This cover keeps splashes inside the tank of a moving fogger and comes off by hand for cleaning. It rests on the tank's flat top round a neck of 260 × 276 mm, 18 mm high, whose soft seal reaches 4.8 mm out from the neck between 3 and 11 mm above that top. At its centre it carries a collar with an 82 mm spigot, fixed by four 2.9 mm screws from below at ±34.5 mm each way, and on it a mist pipe with its nozzle elbow, together about 0.6 kg; below the lid the collar's socket reaches 59 mm over the tank's fixed chimney, which keeps pipe and lid upright. A 50 mm filler opening lies 60 mm left and 96 mm forward of the centre. The tank's top is 346 × 304 mm over its edges, which are rounded to R8, and 200 lids a year are wanted.

A shallow tray of this size suits vacuum forming: one raised tool, and a router for rim, holes and grooves. ABS forms well, and 3.2 mm carries the 0.6 kg on the pipe's footing.

The skirt is 269.6 × 285.6 mm inside at its foot. That leaves 4.8 mm to the neck, and its 4° draft, which lets the lid off the tool, closes the gap a little further up. The seal therefore drags lightly on the skirt, yet the lid lifts off without a latch.

The lid is 26 mm high, so its top clears the neck by 4.8 mm and the weight rests on the rim, along its left and right sides. At front and rear the tank's rounded edge falls away under the rim, by 4 mm at the outside. That is too little for a finger, so the lid is lifted by the mist pipe, which is glued into the collar. The rim stands out 5 mm, to 286 × 302 mm, and its edge is rounded to R3 for the fingers.

The collar's hole is 82.6 mm, 0.6 mm over the spigot. Diagonal grooves 0.8 mm deep mark the top and leave 2.4 mm of sheet.

The model, in build123d:

```python
"""Lid."""

import math
from build123d import *

CLEAR = {3: 3.4, 4: 4.5, 5: 5.5, 6: 6.6, 8: 9}  # ISO 273 clearance holes
LID_Z = 706
LID_TOP = 732
LID, LID_T, LID_RIM, LID_R, LID_DRAFT, LID_BEAD = (276, 292), 3.2, 5, 20, 4, 3
GROOVE_FIELD, GROOVE_BORDER, GROOVE_PITCH, GROOVE_W, GROOVE_DEPTH = 252, 253, 13, 2.5, 0.8
FILLER_AT, FILLER_D = (-60, 96), 50
COLLAR_SPIGOT = 82
COLLAR_SCREW = 34.5
COLLAR_HOLE = COLLAR_SPIGOT + 0.6
CUT = Mode.SUBTRACT


def pair(x, y):
    return [(-x, y), (x, y)]


def corners(x, y):
    return pair(x, -y) + pair(x, y)


def holes(*groups):
    """Sketch of round holes; each group is a diameter and its places."""
    with BuildSketch() as sketch:
        for d, points in groups:
            with Locations(*points):
                Circle(d / 2)
    return sketch.sketch


def rounded_block(size, r, z0, z1, y=0, draft=0):
    """Block with round upright corners that narrows by its draft from z0 toward z1."""
    with BuildPart() as block:
        with BuildSketch(Plane.XY.offset(z0)):
            with Locations((0, y)):
                RectangleRounded(*size, r)
        extrude(amount=z1 - z0, taper=draft)
    return block.part


def grown(size, by):
    return tuple(s + 2 * by for s in size)


def loops_at(part, z, axis=Axis.Z):
    """Edge loops of the flat faces at that height, the largest first."""
    faces = [f for f in part.faces().filter_by(axis) if abs(f.center().dot(axis.direction) - z) < 0.01]
    return sorted((w for f in faces for w in f.wires()), key=lambda w: -w.length)


COLLAR_SCREWS = corners(COLLAR_SCREW, COLLAR_SCREW)


def lid_form(inset=0, rim=LID_RIM):
    """The lid as a solid, or with inset the forming tool under it; z = 0 lies on the tank."""
    flange, top = LID_T - inset, LID_TOP - LID_Z - inset
    with BuildPart() as form:
        add(rounded_block(grown(LID, 30), LID_R, -10, flange))
        add(rounded_block(grown(LID, -inset), LID_R - inset, flange, top, draft=LID_DRAFT))
        fillet(loops_at(form.part, top)[0].edges(), 8 - inset)
        fillet(loops_at(form.part, flange)[1].edges(), 1 + inset)
    return form.part


def lid_grooves():
    """Both ends of each diagonal groove."""
    half, step = GROOVE_FIELD / 2, GROOVE_PITCH * math.sqrt(2)
    count = int(GROOVE_FIELD / step)
    return [((max(-half, c - half), min(half, c + half)), (min(half, c + half), max(-half, c - half))) for c in (k * step for k in range(-count, count + 1))]


top = Plane.XY.offset(LID_TOP - LID_Z)
with BuildPart() as lid:
    add(lid_form())
    add(lid_form(LID_T), mode=CUT)
    add(rounded_block(grown(LID, LID_RIM), LID_R + LID_RIM, -1, LID_TOP), mode=Mode.INTERSECT)
    fillet(loops_at(lid.part, LID_T)[0].edges(), LID_BEAD)
    with BuildSketch(top):
        RectangleRounded(GROOVE_BORDER + GROOVE_W, GROOVE_BORDER + GROOVE_W, GROOVE_W / 2)
        Rectangle(GROOVE_BORDER - GROOVE_W, GROOVE_BORDER - GROOVE_W, mode=CUT)
        for a, b in lid_grooves():
            SlotCenterPoint(((a[0] + b[0]) / 2, (a[1] + b[1]) / 2), b, GROOVE_W)
    extrude(amount=-GROOVE_DEPTH, mode=CUT)
    extrude(top * holes((COLLAR_HOLE, [(0, 0)]), (FILLER_D, [FILLER_AT]), (CLEAR[3], COLLAR_SCREWS)), -LID_T, mode=CUT)

result = lid.part
```
